A floor robot shows its state through two small lights in its top, and this part brings the light of one LED up to the surface. Depths are measured down from the top surface, on the light's axis. The shell has a round recess of 4.5 mm, 1.2 mm deep. Below it a well of 2.96 mm narrows evenly to 2.78 mm at 10 mm, with a 0.3 mm lead-in at its mouth. The circuit board's face lies at 17.4 mm, and the LED stands up to 1 mm above it. The part is pushed in from above and must end flush. It must stay in when the robot is turned over and shaken, without splitting the shell, and its glow should be visible from the side. Yearly need: 400,000.

Clear polycarbonate, injection moulded, carries the light and is tough enough to be pressed in. The head is 4.4 mm across and 1.2 mm high, so it fills the recess flush and sets the depth. Its top is spark-eroded in the mould to a frost, which spreads the light sideways.

The stem starts at 2.9 mm and tapers by 0.6° a side, like the well, so it slips in with 0.06 mm of play all the way down. It is 14.6 mm long and ends 1.6 mm above the board, clear of a 1 mm LED.

A full press fit would depend on two moulded diameters. Instead, three small ribs under the head hold the pipe. Their crests lie on a 3.2 mm circle, so each is crushed by about 0.12 mm. They run to points 4.5 mm down, so the stem is already guided when they start to bite.

CAD program (build123d, mm):

```python
"""Light pipe. Its origin lies under the head, whose top is frosted."""

import math
from build123d import *

wall_draft, rib_draft = 1, 0.6
lead_in = 0.3
height = 73
pipe_head_d = 4.4
pipe_head_h = 1.2
pipe_gap = 1.6
pipe_stem_d, pipe_ribs, pipe_rib_d, pipe_rib_l, pipe_crest_d = 2.9, 3, 0.6, 4.5, 3.2  # crush ribs hold each light pipe in its well
board_t = 1.6
board_z = 54
board_top_z = board_z + board_t


def outline(points, plane=Plane.XY):
    """A polygon; a point's third number rounds that corner."""
    with BuildSketch(plane) as s:
        with BuildLine():
            Polyline(*[p[:2] for p in points], close=True)
        make_face()
        for p in points:
            if len(p) > 2:
                fillet(s.vertices().sort_by_distance((p[0], p[1], 0))[0], p[2])
    return s.sketch


def turned(points, places=((0, 0),), mode=Mode.ADD):
    """Revolves a section of (r, z) points about z at each place."""
    with BuildPart() as ring:
        revolve(outline(points, Plane.XZ), Axis.Z)
    with Locations(*places):
        add(ring.part, mode=mode)


def slope(rise, lean=wall_draft):
    return abs(rise) * math.tan(math.radians(lean))


pipe_head_z = height - pipe_head_h

low = board_top_z + pipe_gap - pipe_head_z
r, rib_r, ramp_z = pipe_stem_d / 2 - slope(low, rib_draft), pipe_rib_d / 2, 1 - pipe_rib_l
with BuildPart() as part:
    turned([(0, low), (r - lead_in, low), (r, low + lead_in), (pipe_stem_d / 2, 0), (pipe_head_d / 2, 0), (pipe_head_d / 2 - 0.03, pipe_head_h, 0.4), (0, pipe_head_h)])
    turned([(0, 0), (rib_r, 0), (rib_r - slope(ramp_z, rib_draft), ramp_z), (0, -pipe_rib_l)], PolarLocations(pipe_crest_d / 2 - rib_r, pipe_ribs).local_locations)

result = part.part
```
